Staff in gloves open this cap to fill a robot's disinfectant tank, and close it by hand so that no fog escapes. It screws on an upright PVC neck with an M40 × 4 thread, 16 mm long, under a plain nose 35 mm across, 3 mm long and bored to 31 mm; the neck's top stands 21 mm above the floor of a round dish, 88 mm across, and a rubber grommet round the neck rises 1.5 mm from that floor. The cap should not rise more than 34 mm above the floor. A 3 mm foam ring, 40.5 mm outside, seals on the nose and must stay in the cap when it is off. We need 600 a year.

Gloved fingers need room more than the cap needs size. At 56 mm across it leaves 16 mm all round in the 88 mm dish, and sixteen flutes, 1.5 mm deep, give grip on the upper 14 mm.

PP withstands the disinfectant and runs easily on a PVC thread. A mould with an unscrewing core wouldn't pay at 600 a year, so the cap is turned from rod and its flutes are plunge milled.

It is 24 mm high with a 4 mm top. The coarse thread runs 13 mm up from the mouth. Above it, a relief 40.6 mm wide and 7 mm high gives the threading tool its run-out and holds the foam ring, which is wider than the thread's crests and can't fall out.

Closed, the cap's inner top stands 2 mm over the nose, so the 3 mm ring is squeezed by 1 mm. Its lower edge then hangs 3 mm above the dish, clear of the grommet. The top edge is rounded by 2 mm.

The part in build123d (millimetres):

```python
"""Filler cap. M40 x 4, off in three and a half turns; the seal is captive in the thread's relief.

z = 0 is the cap's lower edge, 3 mm above the dish's floor when closed.
"""

from build123d import *

DOWN = (Align.CENTER, Align.CENTER, Align.MAX)
CAP_D = 56
CAP_FLUTES, CAP_FLUTE_D, CAP_FLUTE_DEPTH, CAP_FLUTE_H = 16, 6, 1.5, 14
FILLER_D = 40
CAP_H = 24
CAP_BORE = 20
CAP_RELIEF = 7


def section(*points, plane=Plane.XZ):
    """A closed outline; a third number rounds that corner."""
    with BuildSketch() as sketch:
        Polygon(*(p[:2] for p in points), align=None)
        for x, y, radius in (p for p in points if len(p) == 3):
            fillet(sketch.vertices().sort_by_distance((x, y, 0))[0], radius)
    face = sketch.face()
    return plane * (face if face.normal_at().Z > 0 else -face)


def spun(*points):
    """A body of revolution about z, from (radius, height) corners."""
    return Solid.revolve(section(*points), 360, Axis.Z)


rim, thread = CAP_D / 2, FILLER_D / 2
with BuildPart() as cap:
    add(spun((thread, 0), (rim, 0), (rim, CAP_H, 2), (0, CAP_H), (0, CAP_BORE), (thread + 0.3, CAP_BORE), (thread + 0.3, CAP_BORE - CAP_RELIEF),
        (thread, CAP_BORE - CAP_RELIEF)))
    with Locations((0, 0, CAP_H)), PolarLocations(rim + CAP_FLUTE_D / 2 - CAP_FLUTE_DEPTH, CAP_FLUTES):
        Cylinder(CAP_FLUTE_D / 2, CAP_FLUTE_H, align=DOWN, mode=Mode.SUBTRACT)

result = cap.part
```
